Two M10×1 stop screws end a gripper's swing; this block holds them. Datum: swivel axis, housing deck z = 0, x forward. The housing's front face is at x = 33.7. A drum of radius 23 turns behind, above a round housing roof of radius 23.2 that stands 3.8 above the deck. Stop axes lie at z = 17.1, 26.4 from the swivel axis, converging forward at 21° a side. Along them is u, from the point nearest the axis; v is outward. Cams rest at u = 9; stop collars need a face at u = 38.2. One blow: 360 N forward.

M3 screws rise through the deck at u = 14.2, v = 26.4, and enter the front face at y = ±17.5, z = −4.3. Dowels, 3 mm: x = 28.5, y = ±9. Switch rails 6.2 high back onto v = 30, with 6 × 6.5 × 2 tabs at u = 20.3, each held by an M2.5 screw at v = 26.7. A cover (inside v = 32.3 to 32.5, near its tips 32.0 to 32.2) screws on with M2.5 at u = 27.1, z = 9.3. M3 locking wedges, 7 wide, have their screws 8.5 below the stops, and behind a 6 mm, 90° cone 0.4 lower, which a countersink must push up. Need: 800 yearly.

The blow runs forward along one stop, 17.1 mm above the deck, so it tries to lift the block's rear. Its forward part is 336 N, which makes 5.7 N m. The rear screws lie 11 mm behind the housing's front edge and see about 520 N, against roughly 2 kN of preload each at 1.2 N m. An apron 8.6 mm deep hangs over the front face for the other two screws.

I mill it from 6061 plate as a wedge whose flanks follow the stops and whose front faces are square to them. Each stop's face and flank can then be cut on an angle plate. The threads run 26.8 mm. The flank leaves only 0.9 mm outside them, and 0.5 mm in the rebate for the cover's tips, which serves because the load runs along the thread.

The rear is hollowed to radius 23.6, 0.6 mm clear of the drum and 0.4 mm clear of the housing's roof. Dowel holes are 3.1 mm: they only centre the block. Pockets take the rail tabs and the locking wedges.

The part in CadQuery (millimetres):

```python
"""Stop block."""

from math import copysign, cos, radians, sin, tan
import cadquery as cq

DRILL_POINT = 140


class Bore:
    """A drilled hole: tapped if it has a pitch; sink is a 90 degree countersink."""

    def __init__(self, d, depth, pitch=0, reamed=False, through=False, flat=False, sink=0):
        self.d = d
        self.depth = depth
        self.pitch = pitch
        self.reamed = reamed
        self.through = through
        self.flat = flat
        self.sink = sink

    @property
    def drill_d(self):
        return round(20 * (self.d - self.pitch - 0.1 * self.reamed)) / 20

    @property
    def drill_depth(self):
        return self.depth if self.through else self.depth + 1.55 * self.pitch + 0.6 * self.reamed


EDGE = 0.3
Z_DECK = 81.7
Z_STOP = 98.8
HOUSING_W = 67.4
DOWEL_LOOSE = Bore(3.1, 4.5, reamed=True, sink=3.6)  # only centres the stop block; its four screws carry the load
DECK_DOWELS = [(28.5, -9), (28.5, 9)]
FLANK_ANGLE, FLANK_V, REAR_U, FRONT_U, NOTCH_X, NOTCH_R, THROAT_R, STOP_BLOCK_H = 21, 32.3, 11.4, 38.2, 42.4, 8, 23.6, 23.9
STOP_V, STOP_H = 26.4, Z_STOP - Z_DECK
APRON_X, APRON_H, APRON_EDGE_R, APRON_SEAT_X, APRON_NOTCH_R = 40, 8.6, 0.6, 37.5, 3.25
APRON_SCREWS = [(y, -APRON_H / 2) for y in (-17.5, 17.5)]
APRON_CLEAR = Bore(3.4, APRON_SEAT_X - HOUSING_W / 2, through=True)
DECK_SCREW_U = 14.2  # under each stop a screw from the housing's joint face holds the block's rear down
DECK_TAP = Bore(3, 8, 0.5)
STOP_TAP = Bore(10, FRONT_U - REAR_U, 1, through=True)
LOCK_DROP = 8.5
LOCK_POCKET_W = 7.3
LOCK_POCKET_DEPTH = 7.5
LOCK_CONE_D = 6
LOCK_THROW = 0.4
LOCK_TAP = Bore(3, 7, 0.5, sink=LOCK_CONE_D + 2 * LOCK_THROW)
HOOK_U, HOOK_DEPTH = 36.3, 0.4
SHROUD_SCREW_U, SHROUD_SCREW_H = 27.1, 9.3
SHROUD_TAP = Bore(2.5, 3.4, 0.45, flat=True)
RAIL_L = 35.8
RAIL_V = 30
RAIL_H = 6.2
RAIL_U = FRONT_U - RAIL_L / 2
TAB_W, TAB_L, TAB_T, TAB_SCREW, TAB_POCKET_R = 6, 6.5, 2, 3.3, 2.2
TAB_TAP = Bore(2.5, 4.8, 0.45)
RAIL_PLAY = 0.2
SHROUD_R = HOUSING_W / 2
SHROUD_END_U = 39.5
SIDES = (-1, 1)
UP = (0, 0, 1)
BACK = (-1, 0, 0)
FAR = 100


def at(points, z):
    """Places in plan, raised to a height."""
    return [(x, y, z) for x, y in points]


def flank(side, u, v, z=0.0):
    """A point or direction by the stop on that side of the wedge."""
    a = radians(FLANK_ANGLE)
    return (u * cos(a) + v * sin(a), side * (v * cos(a) - u * sin(a)), z)


def stop_plane(side, u, z):
    """Square to a stop, on its axis, looking to the front; y is up."""
    along = cq.Vector(flank(side, 1, 0))
    return cq.Plane(cq.Vector(flank(side, u, STOP_V, z)), cq.Vector(UP).cross(along), along)


def deck_screws(z=0.0):
    """The places of the two screws that hold the stop block down."""
    return [flank(side, DECK_SCREW_U, STOP_V, z) for side in SIDES]


def facing(point, way):
    """The place of a hole that runs that way, level or straight up."""
    x_dir = BACK if way == UP else UP
    return cq.Location(cq.Plane(cq.Vector(point), cq.Vector(x_dir), cq.Vector(way)))


def turned(*profile):
    """A solid of revolution about z from corners (radius, height)."""
    return cq.Workplane("XZ").polyline(list(profile)).close().revolve(360, (0, 0, 0), (0, 1, 0))


def drill(body, bore, mouths, way):
    """Drills a hole at each mouth. Threads are plain, at the major diameter."""
    r, core = bore.d / 2, bore.drill_d / 2
    profile = [(r, 0)]
    if bore.sink:
        cone = bore.sink / 2
        profile = [(cone + 0.05, -0.05), (r, cone - r)]
    profile.append((r, bore.depth))
    if bore.drill_depth > bore.depth:
        profile += [(core, bore.depth), (core, bore.drill_depth)]
    point = 0 if bore.through or bore.flat else core / tan(radians(DRILL_POINT / 2))
    tool = turned((0, profile[0][1]), *profile, (0, bore.drill_depth + point)).val()
    for mouth in mouths:
        body = body.cut(cq.Workplane(obj=tool.moved(facing(mouth, way))))
    return body


def wedge(z0, z1):
    """The wedge between two heights: hollow behind for the drum, with a front face square to each stop."""
    notch_v = (NOTCH_X - flank(1, FRONT_U, 0)[0]) / sin(radians(FLANK_ANGLE))
    half = [(FRONT_U, notch_v), (FRONT_U, FLANK_V), (REAR_U, FLANK_V), (REAR_U, THROAT_R / 2)]
    corners = [flank(1, u, v)[:2] for u, v in half] + [flank(-1, u, v)[:2] for u, v in reversed(half)]
    throat = cq.Workplane("XY", origin=(0, 0, z0)).circle(THROAT_R).extrude(z1 - z0)
    return (
        cq.Workplane("XY", origin=(0, 0, z0))
        .polyline(corners).close()
        .extrude(z1 - z0)
        .edges("|Z").filter(lambda e: abs(e.Center().x - NOTCH_X) < 1e-4)
        .fillet(NOTCH_R)
        .cut(throat)
    )


def apron():
    span = cq.Workplane("XY", origin=(HOUSING_W / 2, 0, -APRON_H)).box(
        APRON_X - HOUSING_W / 2, FAR, APRON_H, centered=(False, True, False)
    )
    return wedge(-APRON_H, 0).intersect(span).edges("|Z and <X").fillet(APRON_EDGE_R)


def apron_notch(y, z):
    """The seat of an apron screw's head, open downward and to the flank."""
    r = APRON_NOTCH_R
    return (
        cq.Workplane("YZ", origin=(APRON_SEAT_X, y + copysign(r, y), z - r))
        .rect(4 * r, 4 * r)
        .extrude(APRON_X - APRON_SEAT_X)
        .edges("|X").fillet(r)
    )


def tab_pocket(side):
    """The recess for a sensor rail's tab, open to the flank."""
    inner, outer = RAIL_V - TAB_L - TAB_POCKET_R, FLANK_V + TAB_POCKET_R
    centre = flank(side, RAIL_U, (inner + outer) / 2)
    plane = cq.Plane(cq.Vector(centre), cq.Vector(flank(side, 1, 0)), cq.Vector(UP))
    return (
        cq.Workplane(plane)
        .rect(TAB_W + 2 * RAIL_PLAY, outer - inner)
        .extrude(TAB_T)
        .edges("|Z").fillet(TAB_POCKET_R)
    )


def lock_pocket(side):
    """A slot from a stop's axis down to its locking screw."""
    return (
        cq.Workplane(stop_plane(side, FRONT_U, STOP_H))
        .center(0, -LOCK_DROP / 2)
        .slot2D(LOCK_DROP + LOCK_POCKET_W, LOCK_POCKET_W, 90)
        .extrude(-LOCK_POCKET_DEPTH)
    )


block = wedge(0, STOP_BLOCK_H).faces(">Z").edges().chamfer(EDGE)
block = block.union(apron())
for y, z in APRON_SCREWS:
    block = block.cut(apron_notch(y, z))
    block = drill(block, APRON_CLEAR, [(APRON_SEAT_X, y, z)], BACK)
block = drill(block, DECK_TAP, deck_screws(), UP)
block = drill(block, DOWEL_LOOSE, at(DECK_DOWELS, 0), UP)
for side in SIDES:
    inward, rearward = flank(side, 0, -1), flank(side, -1, 0)
    # Stop thread, and the pocket of its lock
    block = drill(block, STOP_TAP, [flank(side, FRONT_U, STOP_V, STOP_H)], rearward)
    block = block.cut(lock_pocket(side))
    block = drill(block, LOCK_TAP, [flank(side, FRONT_U - LOCK_POCKET_DEPTH, STOP_V, STOP_H - LOCK_DROP)], rearward)
    # Rebates for the sensor rail and the shroud's hook
    for u, v, height in ((0, RAIL_V, RAIL_H + RAIL_PLAY), (HOOK_U, FLANK_V - HOOK_DEPTH, STOP_BLOCK_H)):
        corners = [(u, v), (SHROUD_END_U, v), (SHROUD_END_U, SHROUD_R), (u, SHROUD_R)]
        rebate = cq.Workplane("XY").polyline([flank(side, *corner)[:2] for corner in corners]).close().extrude(height)
        block = block.cut(rebate)
    block = block.cut(tab_pocket(side))
    block = drill(block, TAB_TAP, [flank(side, RAIL_U, RAIL_V - TAB_SCREW, TAB_T)], UP)
    block = drill(block, SHROUD_TAP, [flank(side, SHROUD_SCREW_U, FLANK_V, SHROUD_SCREW_H)], inward)

result = block
```
